Dust and fingers must stay out of a dryer's housing from above, yet a fitter must get in for service. We need its lid.

Take the centre of the opening, level with the tops of the end walls, as datum, in mm. The end walls are 325 wide, their outer faces at y ±230, and each has 28 wide flanges at the top and down both sides, with rounded outer bends of 2 mm radius. M4 threads stand in the top flanges at x ±120, y ±214. The long sides between the walls are open; separate side covers close them from below up to z −8, lying against the flanks at x ±162.5.

Inside, nothing stands higher than z −20. One earth wire from the rear wall must reach the lid near x −100, y 150. It sees workshop air and the odd oily hand. 600 a year.

The lid carries nothing, so 1 mm DC01 is enough, provided its long free edges are stiffened. I fold both sides down by 20 mm. These flanges reach 11 mm behind the upper edges of the side covers, so no slit stays open there, save one of 0.5 by 8 mm at each corner, between lid and end wall. No finger gets in, and hardly any dust.

The flanges end at y ±201.5, half a millimetre inside the end walls' flanges. The flat part runs on to y ±226 and lies on those flanges over 24 mm. It stops 4 mm short of the outer faces, clear of the rounded bends, so it rests flat.

Four 4.5 mm holes take the M4 screws from above, and the lid lifts once they are out. It comes away when its earth wire is undone. A 5 mm hole takes a pressed-in earth stud. The sheet is laser cut, folded twice and powder coated. On the inside, a seat 12 mm across round the stud is masked from the paint, so that the earth wire's ring meets bare steel.

The model, in OpenSCAD:

```openscad
// Dryer top. Heights count from the dryer's foot: the brief's datum lies at z = 751 here.

$fn = 96;

CLEAR_4 = 4.5;  // ISO 273 clearance hole
PANEL_STUD = 5;
DRYER_W = 325;
DRYER_L = 460;
DRYER_H = 752;
DRYER_T = 1;
DRYER_LIP = 28;
FLANGE = 20;
eps = 0.01;

TOP_SCREWS = [for (x = [-120, 120], y = [16 - DRYER_L / 2, DRYER_L / 2 - 16]) [x, y]];
EARTH_STUD = [-100, 150];

x = DRYER_W / 2;
y = DRYER_L / 2 - DRYER_LIP - 0.5;

// Upright section with rounded top corners.
module arch(half, bottom, top, r) {
    hull() {
        for (side = [-1, 1])
            translate([side * (half - r), top - r]) circle(r);
        translate([-half, bottom]) square([2 * half, top - r - bottom]);
    }
}

// Bent sheet: the inside radius is t.
module fold_y(half, bottom, top, t, y0, y1) {
    translate([0, y1, 0])
        rotate([90, 0, 0])
            linear_extrude(y1 - y0)
                difference() {
                    arch(half, bottom, top, 2 * t);
                    arch(half - t, bottom - 1, top - t, t);
                }
}

// Holes through the top sheet.
module drill(points, d) {
    for (p = points)
        translate([p[0], p[1], DRYER_H - DRYER_T - eps])
            cylinder(d = d, h = DRYER_T + 2 * eps);
}

difference() {
    union() {
        fold_y(x, DRYER_H - FLANGE, DRYER_H, DRYER_T, -y, y);
        translate([-(x - 2 * DRYER_T), -(DRYER_L / 2 - 4), DRYER_H - DRYER_T])
            cube([DRYER_W - 4 * DRYER_T, DRYER_L - 8, DRYER_T]);
    }
    drill(TOP_SCREWS, CLEAR_4);
    drill([EARTH_STUD], PANEL_STUD);
}
```
